Between a planter unit's parallel arms and its main frame stands one upright, which also holds an adapter plate on its front. Dimensions run from the lower pivot axis and the middle plane.

- Pivots: axes at 0 and 205 mm up; thrust faces 32.5 mm each side below and 51 mm above. Pins have a 25 mm shoulder, a 17 mm pilot and an M16 thread.
- Adapter: seats on a plane 66 mm ahead, with M12 screws at (0, 87 mm down) and (±56, 153 mm down). They reach in 35.5 mm.
- Main frame: vertical face 14 mm ahead, M12 bolts at (±44, 52 down) and (±53, 106 down).
- A 30 mm wide guard passes down the middle of that face from 128 mm down.
- The lower arm stops against the front, 37 to 49 mm below and 45 to 57 mm above the axis, with up to 18 kN.
- Arm loads: 4.5 kN above, 5.3 kN below.

Outdoor use; 400 a year.

Pivot barrels, a column and a bolting flange point in different directions, so this is a ductile iron casting. The column is a channel open at the back, with 7 mm sides and an 8 mm front. Two windows lighten the front; they lie above the areas where the arm stops, which stay unbroken.

The adapter sits on three round pads, 24 mm across at the seat. Three points seat without rocking, and they stand 1.5 mm proud of the column, so the column's face needs no milling. Legs carry the two outer pads back to the flange, and a cross rib ties the flange to the column between its bolts. The M12 threads run 39 mm deep, more than the screws reach.

The flange is 15 mm thick, with its four bolt seats spot faced 2 mm deep. An arch in its lower edge lets the guard pass. Each barrel end is tapped M16 and counterbored 17 mm, so the pin's pilot takes the shear.

CAD program (FreeCAD, mm):

```python
"""Upright."""

import math
import FreeCAD as App
import Part
from FreeCAD import Vector

DRAFT = 1.5
SMALL_COVE = 2.5
TIGHT_COVE = 2
SIDES = (-1, 1)  # near, far
LINK_RISE = 205
BARREL_R, BARREL_Y, TUBE_Y = 26, 32.5, 51
PIN_THREAD = 16
PIN_TAP = 31
PILOT_HOLE, PILOT_L = 17, 6  # the pilot of a pivot pin takes its shear
PILOT_ROOM = PILOT_L + 1
FRONT_X = -66
JOINT_X = -14
FLANGE_T = 15
FLANGE_Y, FLANGE_TOP, FLANGE_BOTTOM = 68, -34, -165
COLUMN_X, COLUMN_Y, COLUMN_BACK, COLUMN_HOLE, COLUMN_HOLE_D = FRONT_X + 1.5, 24, 7, (-24, 75), 16
COLUMN_WINDOW_W, COLUMN_WINDOWS = 27, [(86, 54), (142, 38)]  # middle, height
FLANGE_BOLTS = [(s * y, z) for s in SIDES for y, z in ((44, -52), (53, -106))]
UPRIGHT_PIVOTS = [(0, BARREL_Y), (LINK_RISE, TUBE_Y)]  # height, half length
SPOT_D, SPOT_DEPTH, CLEAR_12, PAD_R = 26, 2, 13.5, 13
PLATE_TOP = -55
UNIT_BOLTS = [(0, -32), (-56, -98), (56, -98)]  # M12 pattern of the row unit
UNIT_TAP = 39
PADS = [(y, PLATE_TOP + z) for y, z in UNIT_BOLTS]


def across(side, y, r, depth, at=(0, 0)):
    """A cylinder going inward from y on that side."""
    shape = Part.makeCylinder(r, depth)
    shape.Placement = App.Placement(Vector(at[0], side * y, at[1]), App.Rotation(Vector(1, 0, 0), 90 * side))
    return shape


def both_ways(half):
    """An outline mirrored about its first axis' zero."""
    return half + [(-p[0], *p[1:]) for p in reversed(half) if p[0]]


def outline(corners, x, inset=0):
    """The edges, at x, of a polygon of corners (y, z) or, where rounded, (y, z, radius)."""
    points = [Vector(x, c[0], c[1]) for c in corners]
    area = sum(a.cross(b).x for a, b in zip(points, points[1:] + points[:1]))
    axis = Vector(math.copysign(1, area), 0, 0)
    spans = []
    for i, corner in enumerate(corners):
        point = points[i]
        before = (point - points[i - 1]).normalize()
        after = (points[(i + 1) % len(points)] - point).normalize()
        n0, n1 = axis.cross(before), axis.cross(after)  # both point inward
        miter = (n0 + n1) * (1 / (1 + n0.dot(n1)))
        if len(corner) > 2:
            radius = math.copysign(corner[2], axis.dot(before.cross(after)))  # negative in a hollow corner
            centre = point + miter * radius
            middle = (n0 + n1).normalize()
            spans.append([centre - n * (radius - inset) for n in (n0, middle, n1)])
        else:
            spans.append([point + miter * inset])
    edges = []
    for i, span in enumerate(spans):
        if len(span) > 1:
            edges.append(Part.Arc(*span).toShape())
        edges.append(Part.LineSegment(span[-1], spans[(i + 1) % len(spans)][0]).toShape())
    return edges


def slot(start, end, r, x):
    """The edges, at x, of a slot between two centres (y, z)."""
    a, b = Vector(x, *start), Vector(x, *end)
    along = (b - a).normalize() * r
    side = Vector(1, 0, 0).cross(along)
    return [
        Part.Arc(b - side, b + along, b + side).toShape(),
        Part.LineSegment(b + side, a + side).toShape(),
        Part.Arc(a + side, a - along, a - side).toShape(),
        Part.LineSegment(a - side, b - side).toShape(),
    ]


def narrowing(length):
    """How far a drafted wall leans in over this length."""
    return abs(length) * math.tan(math.radians(DRAFT))


def between(lower, upper):
    """A solid with flat and conical walls between two similar outlines."""
    faces = [Part.Face(Part.Wire(lower)), Part.Face(Part.Wire(upper))]
    for low, high in zip(lower, upper):
        a, b = [v.Point for v in low.Vertexes]
        c, d = [v.Point for v in high.Vertexes]
        if isinstance(low.Curve, Part.Circle):
            angle = math.degrees(low.LastParameter - low.FirstParameter)
            faces.append(Part.makeLine(a, c).revolve(low.Curve.Center, low.Curve.Axis, angle))
        else:
            faces.append(Part.Face(Part.makePolygon([a, b, d, c, a])))
    shell = Part.Compound(faces)
    shell.sewShape()
    return Part.makeSolid(shell)


def drafted(corners, x, length):
    """An outline extruded along x from x, narrowing with the draft."""
    return between(outline(corners, x), outline(corners, x + length, narrowing(length)))


def slab(corners, half, edge=0, x=0):
    """A cast shape: drafted both ways from its parting plane at x, with rounded rims."""
    shape = drafted(corners, x, half)
    if edge:
        rim = max(shape.Faces, key=lambda f: f.CenterOfMass.x)
        shape = shape.makeFillet(edge, rim.Edges)
    return shape.fuse(shape.mirror(Vector(x, 0, 0), Vector(1, 0, 0))).removeSplitter()


def side_view(corners, half):
    """A straight block with this outline seen from the side."""
    block = Part.Face(Part.Wire(outline(corners, -half))).extrude(Vector(2 * half, 0, 0))
    return block.rotated(Vector(0, 0, 0), Vector(0, 0, 1), -90)


def join(body, other, cove, x=None):
    """Fuse two shapes and round the edges where they meet, all of them or those at x."""
    old = Part.Compound(body.Edges + other.Edges)

    def meets(edge):
        first, last = edge.FirstParameter, edge.LastParameter
        point = Part.Vertex(edge.valueAt(first + 0.4 * (last - first)))
        return (x is None or abs(edge.CenterOfMass.x - x) < 0.1) and old.distToShape(point)[0] > 0.001

    fused = body.fuse(other).removeSplitter()
    return fused.makeFillet(cove, [edge for edge in fused.Edges if meets(edge)])


def tapped(at, d, pitch, depth):
    """A blind tapped hole into the front, with its drilled run-out and point."""
    core, floor = round(d - pitch, 1) / 2, depth + 2 * pitch
    profile = [(0, 0), (0, d / 2), (depth, d / 2), (depth, core), (floor, core), (floor + core * math.tan(math.radians(20)), 0), (0, 0)]
    face = Part.Face(Part.makePolygon([Vector(x, r, 0) for x, r in profile]))
    return face.revolve(Vector(0, 0, 0), Vector(1, 0, 0), 360).translated(Vector(FRONT_X, *at))


def pin_seats(at, half):
    """The two tapped and counterbored holes of a pivot, on one drilled bore."""
    holes = across(1, half, PIN_THREAD / 2 - 1, 2 * half, at)
    for s in SIDES:
        holes = holes.fuse(across(s, half, PIN_THREAD / 2, PIN_TAP, at))
        holes = holes.fuse(across(s, half, PILOT_HOLE / 2, PILOT_ROOM, at))
    return holes


def upright_blank():
    flange = JOINT_X - FLANGE_T
    column = slab(both_ways([(COLUMN_Y, -104, 10), (COLUMN_Y, LINK_RISE)]), 80).common(
        side_view([(COLUMN_X, -110), (JOINT_X - 2, -110), (JOINT_X - 2, -18), (COLUMN_BACK, 0), (COLUMN_BACK, LINK_RISE), (-24, LINK_RISE), (COLUMN_X, 128, 15)], 40)
    )
    blank = join(column, slab(both_ways([(30, 10), (30, LINK_RISE - 10)]), COLUMN_BACK + 1, 3), SMALL_COVE)

    lower, upper = [across(1, half, BARREL_R, 2 * half, (0, z)) for z, half in UPRIGHT_PIVOTS]
    blank = join(blank.fuse(lower).removeSplitter(), upper, TIGHT_COVE)

    # ears behind the top tube
    ear = slab([(33, LINK_RISE - 34), (44, LINK_RISE - 34), (44, LINK_RISE + 34), (33, LINK_RISE + 34)], 30)
    ears = ear.fuse(ear.mirror(Vector(0, 0, 0), Vector(0, 1, 0))).common(
        side_view([(-9, LINK_RISE - 22), (0, LINK_RISE - 31), (27, LINK_RISE - 29, 11), (27, LINK_RISE + 29, 11), (0, LINK_RISE + 31), (-9, LINK_RISE + 22)], 50)
    )
    blank = blank.fuse(ears).removeSplitter()

    # flange, with an arch for the guard
    arch = both_ways([(FLANGE_Y - 4, FLANGE_TOP, 18), (FLANGE_Y + 3, FLANGE_BOTTOM - 4, 16), (34, FLANGE_BOTTOM - 4, 6), (20, -120, 10)])
    blank = blank.fuse(drafted(arch, JOINT_X, -FLANGE_T)).removeSplitter()

    # legs to the lower pads
    legs = []
    length = flange - FRONT_X - 7
    for y, z in PADS[1:]:
        start = (math.copysign(14, y), -94)
        legs.append(
            between(
                slot(start, (y, z), 19 / 2, flange + 1),
                slot(start, (y, z), 19 / 2 - narrowing(length), flange + 1 - length),
            )
        )
    blank = join(blank, legs[0].fuse(legs[1]), TIGHT_COVE, flange)

    length = flange + 1 - FRONT_X
    for y, z in PADS:
        pad = Part.makeCone(PAD_R, PAD_R - narrowing(length), length, Vector(flange + 1, y, z), Vector(-1, 0, 0))
        blank = blank.fuse(pad)
    blank = blank.removeSplitter()

    # rib between the flange bolts
    plan = [(flange + 1, -60), (flange + 1, 60), (flange - 4, 59), (FRONT_X + 8, 20), (FRONT_X + 8, -20), (flange - 4, -59), (flange + 1, -60)]
    rib = drafted(both_ways([(62, -83), (62, -74)]), flange + 1, -50).common(
        Part.Face(Part.makePolygon([Vector(x, y, 0) for x, y in plan])).extrude(Vector(0, 0, -100))
    )
    return join(blank, rib, TIGHT_COVE)


def upright_core():
    """The channel, open at the back, and its two windows."""
    core = slab(both_ways([(COLUMN_Y - 7, 30, 8), (COLUMN_Y - 7, 177, 8)]), -COLUMN_X - 8, 3)
    for z, height in COLUMN_WINDOWS:
        window = both_ways([(COLUMN_WINDOW_W / 2, z - height / 2, 8), (COLUMN_WINDOW_W / 2, z + height / 2, 8)])
        core = core.fuse(drafted(window, FRONT_X + 12, -30))
    return core


upright = upright_blank().cut(upright_core())
for z, half in UPRIGHT_PIVOTS:
    upright = upright.cut(pin_seats((0, z), half))
upright = upright.cut(across(1, 1.5 * COLUMN_Y, COLUMN_HOLE_D / 2, 3 * COLUMN_Y, COLUMN_HOLE))
for pad in PADS:
    upright = upright.cut(tapped(pad, 12, 1.75, UNIT_TAP))
for y, z in FLANGE_BOLTS:
    seat = Vector(JOINT_X - FLANGE_T, y, z)
    upright = upright.cut(Part.makeCylinder(CLEAR_12 / 2, FLANGE_T, seat, Vector(1, 0, 0)))
    upright = upright.cut(Part.makeCylinder(SPOT_D / 2, SPOT_DEPTH, seat, Vector(1, 0, 0)))

result = upright.removeSplitter()
Part.show(result)
```
